A camera on a robot gripper looks down past the fingers, and users want to set its height for different lenses. Distances run outward from the gripper's centre. A mounting plate has its face at 47 mm and carries two columns of M4 threads, 48 mm apart, with a thread every 10 mm, from 10 to 90 mm below the gripper's top. The camera is 36 mm square and 44 mm high; its optical axis lies 18 mm from its back, which has two M3 threads, 5 mm deep and 24 mm apart in height. Its lens is 34 mm across and reaches 33 mm below it. When the gripper is open, the nearest finger's edge comes out to 63 mm, and the optical axis should pass at least 10 mm outside it. The fingers' tops lie 121 mm below the gripper's top. The jaw that carries this finger comes out through the mounting plate to 61 mm, and its top lies 99.3 mm below the gripper's top. Camera and lens weigh about 170 g. The need is 20 a year.

The part sets the camera's distance from the gripper and lets it move up and down. To pass the finger by 10 mm, the spacer must be at least 63 + 10 − 47 − 18 = 8 mm thick. At 16 mm the axis passes it by 18 mm; the lens needs the extra thickness, as shown below. One flat plate still does the job without a bracket. It is cut by laser from aluminium 6061-T6, drilled and anodised.

The plate is 64 × 36 mm, wide enough for four M4 clearance holes at ±24 mm, beside the camera, where a driver reaches them with the camera in place. Their rows are 20 mm apart, two thread pitches, so the height changes in steps of 10 mm.

Two M3 holes, 24 mm apart, are countersunk from the back. Their heads lie below the surface, and the slide sits flat on the mounting plate.

The two lowest of the seven settings fix the plate's thickness and height. The lens hangs lower than the fingers' tops there. On a 12 mm plate it would come in to 47 + 12 + 18 − 17 = 60 mm, and the opening finger would run 3 mm into it. On 16 mm it comes in to 64 mm and clears the finger by 1 mm. In the lowest setting the lower edge of a plate 44 mm high would also stand 80 + 22 − 99.3 = 2.7 mm in the jaw's way. At 36 mm high the slide clears the jaw by 99.3 − 80 − 18 = 1.3 mm. M3 × 20 screws hold the camera and M4 × 20 screws the slide.

The part in FreeCAD (millimetres):

```python
"""Camera slide. Its back, at z = 0, lies on the mounting plate, 47 mm from the gripper's centre; z points outward and y up."""

import FreeCAD as App
import Part
from FreeCAD import Vector

CAMERA_SLIDE = (64, 36, 16)  # low enough to clear the open jaw, thick enough for the lens to clear the open finger
CLEARANCE = {3: 3.4, 4: 4.5, 5: 5.5, 6: 6.6, 8: 9, 12: 13}
SUNK = 0.3  # countersunk heads lie so far under the surface
BOTH = (-1, 1)


def four(x, y):
    return [(i * x, k * y) for i in BOTH for k in BOTH]


def clear(x, y, m, depth, sunk=False):
    d = CLEARANCE[m]
    over = 1
    tool = Part.makeCylinder(d / 2, depth + 2 * over, Vector(x, y, -over))
    if sunk:
        sink = 2.24 * m + 2 * SUNK
        mouth = Part.makeCone(sink / 2 + over, d / 2, (sink - d) / 2 + over, Vector(x, y, -over))
        tool = tool.fuse(mouth)
    return tool


def make_plate(w, h, t, r=2, holes=()):
    plate = Part.makeBox(w, h, t, Vector(-w / 2, -h / 2, 0))
    corners = [e for e in plate.Edges if e.BoundBox.ZLength > t / 2]
    plate = plate.makeFillet(r, corners)
    for tool in holes:
        plate = plate.cut(tool)
    return plate.removeSplitter()


SLIDE_SCREWS = four(24, 10)
CAMERA_SCREWS = [(0, -12), (0, 12)]
SLIDE_SINKS = [clear(x, y, 3, CAMERA_SLIDE[2], sunk=True) for x, y in CAMERA_SCREWS] + [clear(x, y, 4, CAMERA_SLIDE[2]) for x, y in SLIDE_SCREWS]

result = make_plate(*CAMERA_SLIDE, holes=SLIDE_SINKS)
Part.show(result)
```
